A small block hangs from one fixed axle in a walking toy and holds a second one, on which a swinging lever turns. The upper axle runs fore and aft. The lower runs sideways, 8 mm beneath it, and neither may turn in the block. Both are cross-shaped, 4.78 mm over arms 1.82 mm thick. Bushes on the upper axle stand 4.1 mm in front of and behind the block's middle; the parts beside it on the lower axle stand 4.1 mm to each side. The lever pushes fore and aft 16 mm outboard of the middle, with 20 N when walking and 75 N in a jam. Another support holds the lower axle 8 mm inboard. The toy is for indoor use, and 40,000 blocks are made a year.

With the load outboard and the other support inboard, this block carries more than the lever's push: 75 × 24 / 8 = 225 N in a jam. Over an axle 4.8 mm wide and 7.8 mm long that is about 6 MPa of bearing pressure, which ABS takes.

The upper hole is the weak spot. The push lies 8 mm below it and tips the block with 225 × 8 = 1,800 N mm, so the upper axle presses up on one half of its hole and down on the other. The pressure is highest at the mouths: over the 7.1 mm between the lead-ins it reaches 6 × 1,800 / (4.8 × 7.1²) = 45 MPa in a jam, and 12 MPa when walking. ABS yields at about 40 MPa, so a jam can crush the mouths and leave the block loose on its axle. The block must be moulded in acetal instead, which yields at about 65 MPa, with the mould cut for its greater shrinkage.

Two cross holes at right angles, 8 mm apart, lock both axles against turning. Each grips one pair of arms at 4.74 mm and frees the other at 4.9 mm, so the wall can spring as the axle goes in.

The block is 7.8 mm thick, and its lower end is 7.8 mm wide to give the sideways axle a full-length hole. That leaves 0.2 mm to each neighbour. It is injection moulded, parted at half thickness. The mould halves core the upper hole, and two slides meet in the lower one.

The model, in build123d:

```python
"""Hanger. Two cross holes at right angles; it holds the lever's axle.

The origin is the middle of the upper hole; x points down, y sideways and z fore and aft.
"""

import math
from functools import cache
from build123d import *

PITCH = 8
GAP = 0.2  # between neighbours on the grid
THICK = PITCH - GAP  # the block, along each hole
WIDE = 7.4  # the block, across its holes
DRAFT = 0.6
SLOPE = math.tan(math.radians(DRAFT))
CROSS, CROSS_FREE = 4.74, 4.9  # cross hole: one pair of slots grips the axle's tips and the other is free, so the wall springs oval
CROSS_ARM, CROSS_LAND, CROSS_LEAD = 1.88, 1, 0.35
X, Y, Z = Vector(1, 0, 0), Vector(0, 1, 0), Vector(0, 0, 1)


def place(at, x=X, z=Z):
    """Where a piece lies: its origin, and the ways that its own x and z point."""
    return Plane(origin=at, x_dir=x, z_dir=z).location


def cross_slots(across, length):
    """One pair of slots along z, with a lead-in at both mouths; their tips lie on y and are parallel over a land in the middle."""
    flank, end = CROSS_ARM / 2 + (length / 2 - CROSS_LEAD) * SLOPE, (length + GAP) / 2
    with BuildPart() as slots:
        with BuildSketch(Plane.XZ):
            Polygon((0, 0), (CROSS_ARM / 2, 0), (flank, length / 2 - CROSS_LEAD), (flank + CROSS_LEAD + GAP / 2, end), (0, end), align=None)
            mirror(about=Plane.XZ)
            mirror(about=Plane.YZ)
        extrude(amount=PITCH / 2, both=True)
        with BuildSketch(Plane.XZ):
            Polygon((0, 0), (across / 2, 0), (across / 2, CROSS_LAND / 2), (across / 2 + (end - CROSS_LAND / 2) * SLOPE, end), (0, end), align=None)
            mirror(about=Plane.XZ)
        revolve(axis=Axis.Z, mode=Mode.INTERSECT)
    return slots.part


@cache
def cross_hole(length=THICK):
    """For an axle along z, about its middle."""
    with BuildPart() as hole:
        add(cross_slots(CROSS, length))
        add(cross_slots(CROSS_FREE, length), rotation=(0, 0, 90))
    return hole.part


@cache
def round_end(width):
    """Cuts an end that points along x round about y."""
    with BuildPart() as waste:
        with BuildSketch(Plane.XZ):
            with Locations((PITCH / 8, 0)):
                Rectangle(PITCH, 2 * PITCH)
            with Locations((-PITCH / 2, 0)):
                SlotCenterToCenter(PITCH, WIDE, mode=Mode.SUBTRACT)
        extrude(amount=width / 2, both=True)
    return waste.part


with BuildPart() as block:
    with BuildSketch():
        SlotCenterPoint((PITCH / 2, 0), (0, 0), WIDE)
        with Locations((PITCH, 0)):
            Rectangle(THICK, THICK)
    extrude(amount=THICK / 2, both=True, taper=DRAFT)
    with Locations((PITCH, 0)):
        add(round_end(PITCH), mode=Mode.SUBTRACT)
    with Locations(Pos(0, 0), place((PITCH, 0, 0), X, Y)):
        add(cross_hole(), mode=Mode.SUBTRACT)

result = block.part
```
